The outer socket carries a 100 kg wearer's limb and passes the load to the adapter under it. Datum: the adapter's face and the pylon's axis.

- An aluminium plate, 50 mm square (corners R7) and 6 thick, goes in from above. Its four 12 mm posts, 21 long on a 36 mm square, end at the datum, where an M6 screw from below draws each against the adapter.
- A soft inner socket nests inside. Its domed end is 28 up; it is 85 by 86 at 60 up and 123 by 114 at 258, centred about 6 outward and 8 back.
- An M16 valve with a flat 7.25 from its axis starts inside the inner socket, 17 inward, 36 back and 46 up, and points back, turned 40 degrees inward and 30 down. Its nut sits 15 along.
- Two fins stand beside the neck, 36 from the axis, flaring out from 12 up.

A step puts 1230 N on a line 99 mm ahead at the datum; once, 4025 N. Salt water drains through the middle. Fifty a year, each to its wearer.

Every socket differs, and its wall has to vary from thin to solid, so it is printed in ASA, standing on its neck, and painted. The price is that bending pulls across the layers, where ASA bears only about 15 MPa. The shape answers that.

The neck has a solid floor of 21 mm, caught between plate and adapter. A pocket and four holes, each 0.2 mm clear a side, key the plate. A 30 mm bore drains it. From the dome up, the wall thins until it is an even 3 mm from 145 mm above the datum. A 5 mm swell fills the neck's hollow behind the outer fin, where push-off pulls hardest.

Round the valve a boss gives the nut a flat face, with about 12 mm of wall, and the hole's own flat stops the housing turning. The brim dips in front and behind for the knee.

I estimate 14.4 MPa at 4025 N, only 4% under the limit, so one should be broken on a rig first.

CAD program (FreeCAD, mm):

```python
"""Outer socket. It carries the wearer. Its neck is solid, and the plate drops into a pocket above it from inside.

Heights count from the leg's origin, so the adapter's face lies at SOCKET_Z, 266.5. +x points outward and +y back.
"""

import math
import FreeCAD as App
import Part
from FreeCAD import Vector

KEEL_TOP = 57
DOME_R = 22
BOSS_D = 19
PYRAMID_H = 12
FOOT_PYRAMID_H = 14.5
NECK_Z = math.sqrt(DOME_R**2 - (BOSS_D / 2) ** 2)
BASE_Z, FOOT_BASE_Z = NECK_Z - PYRAMID_H, NECK_Z - FOOT_PYRAMID_H
RECEIVER_H = 15
TUBE_SEAT = NECK_Z + RECEIVER_H
TUBE_L = 153
LOWER_Z = KEEL_TOP - FOOT_BASE_Z
TUBE_Z = LOWER_Z + TUBE_SEAT
UPPER_Z = TUBE_Z + TUBE_L + TUBE_SEAT
FACE_PITCH = 36
PLATE_T, PLATE_CORNER_R, PLATE_BORE, PLATE_GLUE = 6, 7, 30, 0.2  # water runs down the bore into the pylon
POST_D = 12
POST_H = 21
POST_ROOT = 0.5
SOCKET_Z = UPPER_Z - BASE_Z
SOCKET_WALL, INNER_WALL, NEST_PLAY, BRIM_R, NECK_BEVEL = 3, 2.5, 0.4, 1, 0.8
SOCKET = [
    (SOCKET_Z, -34, 34, -34, 34), (276, -34, 34, -34, 36), (284, -35, 35, -35, 40),
    (292, -37, 38, -37, 45), (300, -40, 44, -40, 51),
    (310, -44, 50, -43, 56), (324, -47, 54, -45, 59), (340, -48, 56, -45, 61), (364, -46, 58, -43, 61), (388, -44, 58, -41, 61),
    (412, -44, 58, -41, 61), (436, -46, 60, -42, 62), (460, -51, 63, -45, 63), (476, -54, 66, -47, 66), (492, -57, 68, -49, 68),
    (508, -59, 69, -51, 69), (524, -60, 70, -52, 69), (550, -61, 71, -53, 70),
]
NECK_SWELL, SWELL_Z, SWELL_TURN, SWELL_SPREAD = 5, 287, 60, 50  # fills the neck's hollow behind the outer blade, where toe-off pulls across the printed layers
SOCKET_ROOM = [(326, -37, 49, -35, 52), (364, -39, 52, -36.5, 55.5)]  # the wall thickens with the bending, and the inner socket draws off its model
SOCKET_THIN_Z, LIMB_END_R = 412, 32  # from there up the wall is even; the radius of the limb's end
BRIM = [535, 522, 503, 495, 503, 523, 536, 526, 514, 511, 519, 534]  # heights every 30 degrees from the outer side, round the back
VALVE_TURN, VALVE_DIP, VALVE_FLAT = 40, 30, 1.5
VALVE_GRIP, VALVE_HOLE, SHEET_OVER = 15, 16.5, 0.15  # the formed sheet runs that much thick, and the nut draws it against a flat in the outer socket
VALVE_BOSS = (45, 25, 9)  # on the outer socket: across its root, across its face, height
SINK_HOLE = 19
VALVE_D = 16
KEY_R, KEY_Z = 7.25, 4  # a flat on the shank keeps it from turning with nut or cap


def even(rows, count):
    """Rows at even steps, on curves that pass through the given rows and never overshoot them."""
    steps = [max(abs(v - u) for u, v in zip(a, b)) for a, b in zip(rows, rows[1:])]
    rates = [[(v - u) / h for u, v in zip(a, b)] for a, b, h in zip(rows, rows[1:], steps)]
    slopes = [rates[0], *([2 * p * q / (p + q) if p * q > 0 else 0 for p, q in zip(a, b)] for a, b in zip(rates, rates[1:])), rates[-1]]
    out = []
    for i in range(count):
        s, k = i * sum(steps) / (count - 1), 0
        while k < len(steps) - 1 and s > steps[k]:
            s, k = s - steps[k], k + 1
        t, h = s / steps[k], steps[k]
        out.append([(1 + 2 * t) * (1 - t) ** 2 * a + t * (1 - t) ** 2 * h * p + t * t * (3 - 2 * t) * b + t * t * (t - 1) * h * q
                    for a, b, p, q in zip(rows[k], rows[k + 1], slopes[k], slopes[k + 1])])
    return out


def loop(points):
    """A smooth closed curve through the points."""
    curve = Part.BSplineCurve()
    curve.interpolate(Points=[Vector(*p) for p in points], PeriodicFlag=True, Parameters=[float(k) for k in range(len(points) + 1)])
    return curve.toShape()


def hump(value, middle, spread):
    """1 at the middle, and fading smoothly to 0 at spread on either side."""
    return math.cos(math.pi / 2 * (value - middle) / spread) ** 2 if abs(value - middle) < spread else 0


def level(z, x0, x1, y0, y1, swell=0):
    """An oval at height z. A swell fills it out at SWELL_TURN, counted from the outer side round the back."""
    turns = [k * math.pi / 8 for k in range(10, 26)]
    swells = [2 * swell * hump(math.degrees(t) % 360 - 90, SWELL_TURN, SWELL_SPREAD) for t in turns]
    return Part.Wire(loop([((x0 + x1 + (x1 - x0 + s) * math.sin(t)) / 2, (y0 + y1 - (y1 - y0 + s) * math.cos(t)) / 2, z) for t, s in zip(turns, swells)]))


def loft(wires):
    """A smooth solid through the wires."""
    return Part.makeLoft(wires, True, False, False, 8)


def inset(rows, wall):
    return [(z, x0 + wall, x1 - wall, y0 + wall, y1 - wall) for z, x0, x1, y0, y1 in rows]


def valve_place():
    """The middle of the valve's seat; z points outward and down."""
    z, x0, x1, y0, y1 = SOCKET_ROOM[0]
    turn = App.Placement(Vector((x0 + x1) / 2, (y0 + y1) / 2, z), App.Rotation(Vector(0, 0, 1), VALVE_TURN))
    dip = App.Placement(Vector(0, (y1 - y0) / 2 - LIMB_END_R, 0), App.Rotation(Vector(1, 0, 0), -90 - VALVE_DIP))
    seat = App.Placement(Vector(0, 0, LIMB_END_R - NEST_PLAY - INNER_WALL - VALVE_FLAT), App.Rotation())
    return turn * dip * seat


def limb_model(depth):
    """All that lies depth inside the outer socket's room: a round end, with the flat for the valve, and the rows above it."""
    z, *sides = SOCKET_ROOM[0]
    r, turns = LIMB_END_R - depth, [math.radians(angle) for angle in range(10, 90, 10)]
    end = [inset([(z - r * math.cos(t), *sides)], LIMB_END_R - r * math.sin(t))[0] for t in turns]
    rows = inset(SOCKET_ROOM + inset([row for row in SOCKET if row[0] >= SOCKET_THIN_Z], SOCKET_WALL), depth)
    model = loft([level(*row) for row in end + even(rows, 30)])
    flat_z = min(NEST_PLAY + INNER_WALL - depth, INNER_WALL + SHEET_OVER)
    flat = Part.makeCylinder(LIMB_END_R, LIMB_END_R, Vector(0, 0, flat_z))
    return model.cut(flat.transformed(valve_place().toMatrix()))


def above_brim(heights):
    """All that lies above the brim, which dips under the kneecap and behind the knee and rises at its sides."""
    _, x0, x1, y0, y1 = SOCKET[-1]
    rims = [loop([((x0 + x1) / 2 + r * math.cos(k * math.pi / 6), (y0 + y1) / 2 + r * math.sin(k * math.pi / 6), z) for k, z in enumerate(heights)]) for r in (35, 85)]
    return Part.makeRuledSurface(*rims).extrude(Vector(0, 0, 90))


def face_square(corner, z, height):
    """The square block round the four M6, with corners of that radius, from z up."""
    side = FACE_PITCH + 2 * corner
    block = Part.makeBox(side, side, height, Vector(-side / 2, -side / 2, z))
    return block.makeFillet(corner, [e for e in block.Edges if e.BoundBox.ZLength > height / 2])


room, valve = limb_model(0), valve_place()
hole = Part.makeCylinder(VALVE_HOLE / 2, VALVE_GRIP)
hole = hole.fuse(Part.makeCone(SINK_HOLE / 2, VALVE_HOLE / 2, (SINK_HOLE - VALVE_HOLE) / 2, Vector(0, 0, INNER_WALL)))
hole = hole.cut(Part.makeBox(VALVE_HOLE, VALVE_HOLE, VALVE_GRIP, Vector(-VALVE_HOLE / 2, KEY_R + (VALVE_HOLE - VALVE_D) / 2, KEY_Z + 1)))
hole = hole.removeSplitter()

floor, post = SOCKET_Z + POST_H, POST_D / 2 + PLATE_GLUE
pocket = face_square(PLATE_CORNER_R + PLATE_GLUE, floor, SOCKET_ROOM[0][0] - floor + PLATE_T)

cup = loft([level(z, *sides, NECK_SWELL * hump(z, SWELL_Z, SWELL_Z - SOCKET_Z)) for z, *sides in even(SOCKET, 36)])
cup = cup.makeChamfer(NECK_BEVEL, [e for e in cup.Edges if e.CenterOfMass.z < SOCKET_Z + 0.1])
boss = Part.makeCone(VALVE_BOSS[0] / 2, VALVE_BOSS[1] / 2, VALVE_BOSS[2], Vector(0, 0, VALVE_GRIP - VALVE_BOSS[2]))
cup = cup.fuse(boss.transformed(valve.toMatrix()))
cup = cup.cut(room)
cup = cup.cut(pocket)

cup = cup.cut(Part.makeCylinder(PLATE_BORE / 2, POST_H + 1, Vector(0, 0, floor - POST_H - 1)))
for x in (-FACE_PITCH / 2, FACE_PITCH / 2):
    for y in (-FACE_PITCH / 2, FACE_PITCH / 2):
        cup = cup.cut(Part.makeCylinder(post, POST_H + 1, Vector(x, y, floor - POST_H - 1)))
        cup = cup.cut(Part.makeCone(post, post + POST_ROOT, POST_ROOT, Vector(x, y, floor - POST_ROOT)))

cup = cup.cut(hole.transformed(valve.toMatrix()))
cup = cup.cut(above_brim(BRIM))
brim = max(cup.Faces, key=lambda f: f.CenterOfMass.z)
cup = cup.makeFillet(BRIM_R, [e for e in brim.Edges if not e.isSeam(brim)])

result = cup
Part.show(result)
```
